- Guides a spring-loaded brake shoe square onto a drum, and holds the thumb screw that sets the spring.
- Datum: the outer face of the bar it is fixed to. The drum's face is 48.5 mm below. The bar has a 22.4 mm hole, and a 5.5 mm hole 18 mm to each side, for M5 screws from below.
- Stack from the drum outward: pad 1.7 mm when pressed, shoe 13.85 mm across and 30 mm long, spring 20 mm when set, thumb screw 32 mm under its knob.
- Thumb screw: M16 × 2. Below the knob it has an 11 mm neck, 14 mm long.
- The knob must seat when the spring is set, and must stop after three turns of release.
- Force: 76 N along the axis; 46 N sideways on the pad.
- Everything loads from the outer end.
- 60 housings a year.

Everything here is round about one axis, so it is turned from aluminium bar, then drilled and anodised with the threads masked.

The stack fixes the length: 1.7 + 30 + 20 + 32 − 48.5 = 35.2 mm above the bar. There the knob lands on metal just as the spring reaches 20 mm, and no hand can press harder.

The drum drags the pad sideways with 46 N. A 22 mm nose therefore reaches 44 mm down through the bar and ends 4.5 mm from the drum, leaving about 27 mm of the shoe guided. Its bore is 14 mm, 0.15 mm over the shoe, and is also the M16 tapping size, so one bore runs right through.

The outer 10 mm is opened to 16.5 mm. An M4 cross hole, 6 mm from the end, takes a stop screw that reaches into the neck and catches the thread after 6 mm, three turns. The body is 28 mm across; the 48 mm flange, 10 mm thick, holds the two M5 threads.

CAD program (FreeCAD, mm):

```python
"""Brake housing. Its flange bears on the brake bar, at z = 0. Shoe, spring and thumb screw go in from the outer end."""

import FreeCAD as App
import Part
from FreeCAD import Vector

SPOOL_D = 210
KEEPER_GAP = 1.5
DRUM_D = 140
BRAKE_BAR = (50, 12)
BRAKE_THREAD = 16
BRAKE_PITCH = 2
HOUSING_D, HOUSING_FLANGE, HOUSING_SCREWS, HOUSING_NOSE, HOUSING_MOUTH = 28, (48, 10), 36, (22, 44), (16.5, 10)
STOP_D, STOP_AT = 4, 6
THUMB_LENGTH = 32
SPRING_FITTED = 20
SHOE_LENGTH = 30
PAD = 2
PAD_SQUEEZE = 0.3  # the drum sinks into the rubber, and bears on its whole face
TAP_DRILL = {4: 3.3, 5: 4.2, 6: 5, 16: 14}
BRAKE_BAR_AT = SPOOL_D / 2 + KEEPER_GAP + BRAKE_BAR[1] / 2
BRAKE_GAP = BRAKE_BAR_AT + BRAKE_BAR[1] / 2 - DRUM_D / 2  # from the housing's flange to the drum
HOUSING_LENGTH = PAD - PAD_SQUEEZE + SHOE_LENGTH + SPRING_FITTED + THUMB_LENGTH - BRAKE_GAP
HOUSING_TAP = THUMB_LENGTH + 2 * BRAKE_PITCH
STOP = Vector(0, HOUSING_D / 2, HOUSING_LENGTH - STOP_AT)

DOWN = Vector(0, 0, -1)
TOP = Vector(0, 0, HOUSING_LENGTH)

flange = Part.makeCylinder(HOUSING_FLANGE[0] / 2, HOUSING_FLANGE[1])
body = Part.makeCylinder(HOUSING_D / 2, HOUSING_LENGTH)
nose = Part.makeCylinder(HOUSING_NOSE[0] / 2, HOUSING_NOSE[1], Vector(0, 0, -HOUSING_NOSE[1]))
housing = flange.multiFuse([body, nose]).removeSplitter()

# both ends and the flange
rims = [
    e for e in housing.Edges
    if isinstance(e.Curve, Part.Circle)
    and (
        abs(e.Curve.Center.z + HOUSING_NOSE[1]) < 1e-4
        or abs(e.Curve.Center.z - HOUSING_LENGTH) < 1e-4
        or abs(e.Curve.Radius - HOUSING_FLANGE[0] / 2) < 1e-4
    )
]
housing = housing.makeChamfer(0.5, rims)

holes = [
    Part.makeCylinder(TAP_DRILL[BRAKE_THREAD] / 2, HOUSING_LENGTH + HOUSING_NOSE[1] + 1, TOP, DOWN),  # M16
    Part.makeCylinder(BRAKE_THREAD / 2, HOUSING_TAP, TOP, DOWN),
    Part.makeCylinder(HOUSING_MOUTH[0] / 2, HOUSING_MOUTH[1], TOP, DOWN),
    Part.makeCylinder(STOP_D / 2, HOUSING_D / 2, STOP, Vector(0, -1, 0)),  # M4
]
for x in (-HOUSING_SCREWS / 2, HOUSING_SCREWS / 2):
    holes.append(Part.makeCylinder(2.5, HOUSING_FLANGE[1] + 2, Vector(x, 0, -1)))  # M5
for hole in holes:
    housing = housing.cut(hole)

result = housing.removeSplitter()
Part.show(result)
```
